What carries a robot arm's shoulder shelf on its lift? Two cheeks come forward from the lift's carriage, and this piece joins shelf and cheeks.

Datum: the shelf's rear face, at its underside, in the centre; y runs back. The shelf is 84 wide and 25 high, with M6 threads at x = ±11 and ±33 and 6 mm dowels at x = ±22, all at z = 14. The cheeks' front faces lie at y = 10, from x = ±41 to ±50.5 and z = 17 to 127. M4 screws pass through them at x = ±45.75, z = 32, 72 and 112.

Lift covers pass behind at y = 11. In front, above z = 37, the swinging link comes to y = −2.5 at x = ±39 and −0.5 at ±50.5. The arm bends the joint with 31 N m. Thirty a year.

The piece fills the 10 mm between shelf and cheeks, and nothing may stand out behind, where only 1 mm is free. So the four M6 heads sink 6.5 into the rear face.

In front the link would pass the outer edges by half a millimetre. I set them back by 3 beyond x = 39, which makes that 3.5. The M4 counterbores go to 7 from the front, so those heads end level with the step.

The outline follows the neighbours: 84 wide at the shelf, widening to 101 at the cheeks, 127 high. Two holes of 6.02 fit the shelf's dowels.

A recess 60 by 72 and 6 deep lightens the rear. Even if the strips beside it carried all 31 N m alone, they would see about 87 MPa beside the middle M4 holes, well within 6061-T6. It is milled from plate in two set-ups, front and rear, and anodised.

CAD program (CadQuery, mm):

```python
"""Upright. Its origin lies in its front face, at the shelf's underside; its edges are set back from the link's swing."""

import cadquery as cq

SIDES = (1, -1)  # left and right, as the robot faces
CLEAR = {2: 2.4, 2.5: 2.9, 3: 3.4, 4: 4.5, 5: 5.5, 6: 6.6, 8: 9}
SINK = {2: 4.4, 2.5: 5.2, 3: 6.2, 4: 7.8, 5: 9.5, 6: 11, 8: 14}
PRESS = 0.02
CARRIAGE_Z = 975
CARRIAGE_H = 110
WING_X = 50.5
CHEEK_X = 41
CHEEK_SCREWS = (15, 55, 95)
SHELF_Z = 958
UPRIGHT_T = 10
SHELF_W, SHELF_SCREWS, SHELF_DOWELS = 84, [(x, 14) for x in (-33, -11, 11, 33)], [(s * 22, 14) for s in SIDES]

CHEEK_MID = (CHEEK_X + WING_X) / 2
UPRIGHT_STEP, UPRIGHT_SINK, SHELF_SINK = (39, 3), 7, 6.5

rise = CARRIAGE_Z - SHELF_Z
top = rise + CARRIAGE_H
front = cq.Workplane("XZ")
back = cq.Workplane("ZX", origin=(0, UPRIGHT_T, 0))  # its local x is the part's z

pocket = (
    cq.Workplane("XZ", origin=(0, UPRIGHT_T, 0))
    .center(0, (40 + 112) / 2)
    .rect(60, 112 - 40)
    .extrude(6)
    .edges("|Y")
    .fillet(7)
)

result = (
    cq.Workplane("XZ", origin=(0, UPRIGHT_T, 0))
    .polyline([(-SHELF_W / 2, 0), (SHELF_W / 2, 0), (WING_X, rise), (WING_X, top), (-WING_X, top), (-WING_X, rise)])
    .close()
    .extrude(UPRIGHT_T)
    .edges("|Y")
    .fillet(3)
    .cut(pocket)
    .copyWorkplane(front)
    .pushPoints([(s * (UPRIGHT_STEP[0] + WING_X) / 2, top / 2) for s in SIDES])
    .rect(WING_X - UPRIGHT_STEP[0], top)
    .cutBlind(-UPRIGHT_STEP[1])
    .copyWorkplane(front)
    .pushPoints([(s * CHEEK_MID, rise + z) for s in SIDES for z in CHEEK_SCREWS])
    .cboreHole(CLEAR[4], SINK[4], UPRIGHT_SINK, UPRIGHT_T)
    .copyWorkplane(back)
    .pushPoints([(z, x) for x, z in SHELF_SCREWS])
    .cboreHole(CLEAR[6], SINK[6], SHELF_SINK, UPRIGHT_T)
    .copyWorkplane(front)
    .pushPoints(SHELF_DOWELS)
    .hole(6 + PRESS, UPRIGHT_T)
)
```
